- Covers a dispenser's cock and discharge tube, steadies the tube and ends the cock lever's travel.
- Datum: bottle's axis, at the flow line. Distances run forward.
- Pump body: a stub, 32 mm wide, from 17 mm below to 16 mm above, ends at 34 mm. A 28 mm wide tongue, its top 14 mm up, goes on from it to 43.2 mm at the foot and 41 mm at the top, with a vertical slot, 1.5 mm wide at the foot and 2.1 mm at the top, in each side at 34 mm, open above.
- Cock: 24 mm barrel to 62.5 mm, then a 10.4 mm neck; 16 mm nut from 65.5 to 78.5 mm.
- Lever: fitted last, axis at 52.5 mm, foot 16.6 mm up, sinking 0.6 mm with wear. 10.2 mm stem; two lugs, 24° long, 1.8 mm wide, at 9.8 mm radius, reach 2.3 mm down. Travel 90°, centred front and back; forced with 1.1 N·m.
- Tube: 5 mm, rises 6.7 mm by 144.5 mm, then bends down at 20 mm radius to 164.5 mm. Its cap's top is 26.5 mm below the datum.
- Splashes, 121 °C steam. 10,000 yearly.

Everything this arm covers is already in place when it goes on, so it is a hood, open below, that drops over cock and tube. Two rails, 1.2 mm thick at the foot, slide into the body's slots. The lever then covers the stem's hole and keeps the arm from lifting.

It is moulded in PP, for splashes and steam, with 1.8 mm walls and sides that lean 2 in 100. The open underside lets a plain two-part mould form it.

The top is flat under the lever. Two slots of 114° leave the 24° lugs 90° of travel. Forced with 1.1 N·m, each slot end takes about 55 N if both lugs share it.

A pad above the bend and two barbs below it, 3 mm apart, snap round the 5 mm tube. Cheeks 5.5 mm apart at the foot guide its downward leg. The crown is cut away over the bend, so that the mould can reach the barbs' upper faces without a slide. A fork hangs in front of the cock's barrel. The arm ends 3 mm above the cap.

The part in build123d (millimetres):

```python
"""Spout arm. The origin is on the bottle's axis, 54 mm below the flow line; forward is -y."""

from math import cos, radians, sin
from build123d import *

DRAFT, SLOPE = 0.57, 0.01  # of deep walls, in degrees and as 1 in 100
WALL = 2
PLAY = 0.2
UP = (Align.CENTER, Align.CENTER, Align.MIN)
PORT_D = 12
FLOW_Z = 54
SELECTOR_Y = -12
BARREL_L = 50.5
SELECTOR_L = 65
STEM_D = 10
ARM_Y = -34
ARM_Z = 37
ARM_TOP = 70
ARM_HALF = 16
ARM_WALL = 1.8
ARM_ROWS = [(-18, 37, -18, 69.7, 16, 7.5), (-30, 37, -30, 70, 16, 7.5), (-42, 37, -42, 70.3, 16, 7.5), (-54, 37, -54, 70.9, 16, 7.5), (-66, 37, -66, 71.5, 15.8, 7.5),
            (-78, 39, -78, 71.5, 15, 7.4), (-90, 45, -90, 70.6, 13.6, 7), (-102, 50, -102, 69.2, 11.8, 6.4), (-114, 53.5, -114, 67.8, 9.8, 5.6),
            (-125, 55.5, -125, 66.7, 7.9, 4.8), (-135, 56, -135, 66, 6.4, 4.2), (-144, 55, -145, 65.5, 5.6, 3.8), (-150, 53, -155.5, 62.9, 5.5, 3.8),
            (-155, 48.5, -164, 56, 5.6, 3.8), (-157.5, 43, -168.5, 46.5, 5.75, 3.8), (-159, 36, -169.4, 37, 5.9, 3.8), (-159.5, 28, -169.6, 28, 6.05, 3.8),
            (-160, 20, -169.8, 20, 6.2, 3.8)]
ARM_RIM = [(-66, 37), (-76.5, 38.8), (-88, 44), (-100, 49.3), (-112, 53), (-129, 55.6), (-143, 55.3), (-151, 52.4), (-156.3, 46), (-158.8, 37.5), (-159.5, 30.5)]
SIDE_SLOPE = 0.02
SEAT_Y, WINDOW_Y, WINDOW_Z = -68, -143.5, 47  # end of the lever's flat; the cut-away over the bend
RAIL_W = 1.3
RAIL_X = 13
FORK_Z = 47
CLIP_ANGLE, CLIP_L, CLIP_GAP, CLIP_R = 22, 6, 3, 17.8  # two barbs close under the tube's bend
LEVER_Y = -52.5
LEVER_TURN, LUG_R, LUG_W, LUG_ARC = 90, 9.8, 1.8, 24
TUBE_D = 5
TUBE_IN = 10
TUBE_RUN, TUBE_RISE, TUBE_R = 34, 9.5, 20
TIP_Y, TIP_Z = -164.5, 17
TUBE_Y = SELECTOR_Y - SELECTOR_L + TUBE_IN
TUBE_SLANT = (TUBE_Y - TIP_Y - TUBE_RUN - TUBE_R * (1 + 2 * sin(radians(TUBE_RISE)))) / cos(radians(TUBE_RISE))
BEND_Z = FLOW_Z + TUBE_SLANT * sin(radians(TUBE_RISE)) + TUBE_R * (1 - 2 * cos(radians(TUBE_RISE)))
CLIP_AT = (0, TIP_Y + TUBE_R - CLIP_R * sin(radians(CLIP_ANGLE)), BEND_Z + CLIP_R * cos(radians(CLIP_ANGLE)))


def polar(r, angle):
    return r * cos(radians(angle)), r * sin(radians(angle))


def outline(points, plane=Plane.XZ):
    """A closed outline; a point of four numbers ends an arc that passes through its last two."""
    with BuildSketch(plane) as sketch:
        with BuildLine():
            for start, end in zip(points, points[1:] + points[:1]):
                ThreePointArc(start[:2], end[2:], end[:2]) if len(end) == 4 else Line(start[:2], end)
        make_face()
    return sketch.sketch


def sector(r0, r1, start, end, z=0):
    middle = (start + end) / 2
    return outline([polar(r1, start), (*polar(r1, end), *polar(r1, middle)), polar(r0, end), (*polar(r0, start), *polar(r0, middle))], Plane.XY.offset(z))


def hood(row, inset=0, below=0):
    """A section of the spout arm: drafted sides and two round shoulders, carried on past the rim by below."""
    y0, z0, y1, z1, half, corner = row
    rise = Vector(0, y1 - y0, z1 - z0)
    plane = Plane((0, y0, z0), x_dir=(1, 0, 0), z_dir=Vector(1, 0, 0).cross(rise))
    with BuildSketch(plane) as sketch:
        foot, top = half - inset + below * SIDE_SLOPE, half - inset - (rise.length - inset) * SIDE_SLOPE
        Polygon((-foot, -below), (foot, -below), (top, rise.length - inset), (-top, rise.length - inset), align=None)
        fillet(sketch.vertices().group_by(Axis.Y)[-1], corner - inset)
    return sketch.sketch


def uprights(y, thick, x, z):
    """Two drafted ribs that stand on z and reach outward from x on either side."""
    with BuildPart() as ribs:
        with BuildSketch(Plane.XY.offset(z)):
            with Locations((x + ARM_HALF / 2, y), (-x - ARM_HALF / 2, y)):
                Rectangle(ARM_HALF, thick)
        extrude(amount=ARM_TOP + WALL - z, taper=-DRAFT)
    return ribs.part


def arm_form(inset, below):
    """The arm's body less inset, lofted through its rows and a smoothed row between each two."""
    rows = ARM_ROWS[1:2]
    for a, b, c, d in zip(ARM_ROWS, ARM_ROWS[1:], ARM_ROWS[2:], ARM_ROWS[3:]):
        rows += [[(9 * (q + r) - p - s) / 16 for p, q, r, s in zip(a, b, c, d)], c]
    return Solid.make_loft([hood(row, inset, below).wire() for row in rows])


def arm_room():
    """The arm's inside; its ceiling steps down under the lever's flat, and to a pad that bears on the tube."""
    with BuildPart() as room:
        add(arm_form(ARM_WALL, 3))
        with Locations((0, SEAT_Y - ARM_WALL, ARM_TOP - ARM_WALL)):
            Box(2 * ARM_HALF, -SEAT_Y, 2 * WALL, align=(Align.CENTER, Align.MIN, Align.MIN), mode=Mode.SUBTRACT)
        with Locations((0, TIP_Y + TUBE_R, BEND_Z + TUBE_R + TUBE_D / 2)):
            Box(2 * ARM_HALF, 4 * WALL, WALL, align=UP, mode=Mode.SUBTRACT)
    return room.part


def arm_underside(lift=0):
    """All that lies under the arm's rim."""
    with BuildPart() as under:
        with BuildSketch(Plane.YZ):
            with BuildLine():
                rim = Spline([(y - lift, z + lift) for y, z in ARM_RIM], tangents=[(-1, 0), (-0.05, -1)])
                end = ARM_RIM[-1][1] + lift
                Polyline(rim @ 1, (TIP_Y - 50, end), (TIP_Y - 50, -10), (10, -10), (10, ARM_Z + lift), rim @ 0)
            make_face()
        extrude(amount=50, both=True)
    return under.part


def arm_openings():
    """The cut-away over the bend, the lever's flat, the stem's hole and the two slots that stop the lever."""
    r, lug = TUBE_R + 1, LUG_W / 2 + PLAY
    with BuildPart() as cuts:
        with BuildSketch(Plane.YZ):
            with Locations((WINDOW_Y, WINDOW_Z)):
                Rectangle(2 * r, 2 * r, align=(Align.MAX, Align.MIN))
            with Locations((TIP_Y + TUBE_R, BEND_Z)):
                Circle(r, mode=Mode.SUBTRACT)
            with Locations((SEAT_Y, ARM_TOP)):
                Rectangle(-SEAT_Y, 2 * WALL, align=Align.MIN)
        extrude(amount=ARM_HALF, both=True)
        with BuildSketch(Plane.XY.offset(ARM_TOP + 1)):
            with Locations((0, LEVER_Y)):
                Circle(STEM_D / 2 + 2 * PLAY)
                add([sector(LUG_R - lug, LUG_R + lug, at - (LEVER_TURN + LUG_ARC) / 2, at + (LEVER_TURN + LUG_ARC) / 2) for at in (90, 270)])
        extrude(amount=-3.5, mode=Mode.ADD)
    return cuts.part


fork, tip, wall = SELECTOR_Y - BARREL_L - PLAY - ARM_WALL / 2, CLIP_GAP / 2, TUBE_D / 2 + ARM_WALL
with BuildPart() as arm:
    add(arm_form(0, 2))
    add(arm_room(), mode=Mode.SUBTRACT)
    with BuildPart():  # rails for the lower body's slots, a fork in front of the selector's barrel and cheeks beside the tube
        add([uprights(ARM_Y - RAIL_W / 2, RAIL_W, RAIL_X, ARM_Z - 1), uprights(fork, ARM_WALL, PORT_D / 2 + PLAY, FORK_Z), uprights(TIP_Y, RAIL_W, TUBE_D / 2 + 0.4, TIP_Z)])
        add(arm_form(ARM_WALL / 2, 2.5), mode=Mode.INTERSECT)
    for side in (1, -1):
        barb = outline([(side * x, z) for x, z in ((tip, -0.4), (tip, 0), (tip + 1.3, 0), (wall, 3), (wall, -3))], Plane(CLIP_AT, x_dir=(1, 0, 0), z_dir=(0, -1, 0)))
        extrude(barb, CLIP_L / 2, dir=(0, *polar(1, CLIP_ANGLE)), both=True)
    add(arm_underside(), mode=Mode.SUBTRACT)
    add(arm_openings(), mode=Mode.SUBTRACT)
    split(bisect_by=Plane((0, ARM_Y - 0.1, ARM_Z), z_dir=(0, -1, SLOPE)))

result = arm.part
```
